Inside a vacuum pump's chamber, a disc holds the middle of a 1.2 mm rubber diaphragm against a support disc of 17 mm radius and must shield the steel screw in its centre from ethanol and bleach vapour. Heights count from the rubber's face: the screw's head is 21 mm across up to 0.8 mm and 24 mm across from there to 1.8 mm, with four 3 mm holes at a radius of 7.5 mm, and its shoulder fixes the gap for the rubber at 1.2 mm. At the top of each stroke, 22 times a second, the chamber's roof stands at 3.5 mm out to a radius of 12 mm and slopes to 1.6 mm at 17.5 mm; 0.5 mm must stay free, 0.85 bar on an effective 953 mm² of free rubber pushes outward with 81 N, and 2,000 are made a year.

ETFE withstands the vapour and, unlike PTFE, can be injection-moulded round the screw's head. The grade must be carbon-filled, to lead static charge to the screw rather than let it spark in ethanol vapour. It covers the steel by 1.2 mm in the middle and 1.0 mm over the head's rim, fills the four holes so that disc and screw turn together, and grips under the head's rim.

The rubber's push comes from the vacuum on the free web: 0.085 MPa × 953 mm² = 81 N. The 0.8 mm of plastic under the rim takes it with 81 / (2π × 12 × 0.8) = 1.3 MPa in shear. The squeezed bead underneath pushes the same way: at an estimated 3 MPa on its 1.2 mm width it adds 3 × 2π × 13 × 1.2 = 294 N. Together that makes at most 375 / (2π × 12 × 0.8) = 6.2 MPa, under half of the 14 MPa or so at which ETFE yields in shear.

The top is 3 mm high in the middle and slopes to 1.1 mm at the edge, parallel to the roof and 0.5 to 0.7 mm below it, so little air stays behind in the chamber.

Underneath, a ring-shaped bead at a radius of 13 mm presses 0.2 mm into the rubber and seals the way to the screw. Near the edge the underside rises towards 0.3 mm with a rounding, to ease the rubber's bend. That alone isn't enough: at the bottom of the stroke the rubber climbs away at about 19°, the underside at only 8.5°, so the rubber flexes through the other 10.5° over the rim's lower corner. A sharp corner would cut into it there, so this one has a radius of 0.5 mm.

CAD program (FreeCAD, mm):

```python
"""Clamping disc."""

import math

import FreeCAD as App
import Part
from FreeCAD import Vector

DISC_R = 17
RUBBER = 1.2
SQUEEZED = 1
STUD_HOLES = [(7.5, 0), (0, 7.5), (-7.5, 0), (0, -7.5)]


def bead(r, foot, tip):
    """Profile of a sealing bead, from inside outward."""
    return [(r - 0.6, foot), (r - 0.25, tip), (r + 0.25, tip), (r + 0.6, foot)]


def points(*corners):
    """Corners (r, z) as points on the XZ plane."""
    return [Vector(r, 0, z) for r, z in corners]


STUD_HEAD = [(10.5, 0), (10.5, 0.8), (12, 0.8), (12, 1.8)]
head_top = STUD_HEAD[-1][1]

# The underside bends up towards the rim at r = 15, rounded with radius 4
bend_r, bend_radius = 15, 4
slope = math.atan2(0.3, DISC_R - bend_r)
t = bend_radius * math.tan(slope / 2)
bend = points(
    (bend_r - t, 0),
    (bend_r - t + bend_radius * math.sin(slope / 2), bend_radius * (1 - math.cos(slope / 2))),
    (bend_r + t * math.cos(slope), t * math.sin(slope)),
)

# The rim's lower corner is rounded, as the rubber flexes over it
rim_z, rim_radius = 0.3, 0.5
turn = math.pi / 2 - slope
e = rim_radius * math.tan(turn / 2)
corner = points(
    (DISC_R - e * math.cos(slope), rim_z - e * math.sin(slope)),
    (DISC_R - rim_radius * (1 - math.cos(turn / 2)), rim_z + e - rim_radius * math.sin(turn / 2)),
    (DISC_R, rim_z + e),
)

# Half section of the disc, with the recess for the stud's head
underside = points((0, head_top), *reversed(STUD_HEAD), *bead(13, 0, SQUEEZED - RUBBER)) + [bend[0]]
outside = [corner[2]] + points((DISC_R, 1.1), (11.5, 3), (0, 3), (0, head_top))
profile = Part.Wire(
    Part.makePolygon(underside).Edges
    + [Part.Arc(*bend).toShape()]
    + [Part.makeLine(bend[2], corner[0]), Part.Arc(*corner).toShape()]
    + Part.makePolygon(outside).Edges
)
disc = Part.Face(profile).revolve(Vector(0, 0, 0), Vector(0, 0, 1), 360)

# Pins that fill the holes of the stud's head
pins = [Part.makeCylinder(1.5, head_top, Vector(x, y, 0)) for x, y in STUD_HOLES]

result = disc.multiFuse(pins).removeSplitter()
Part.show(result)
```
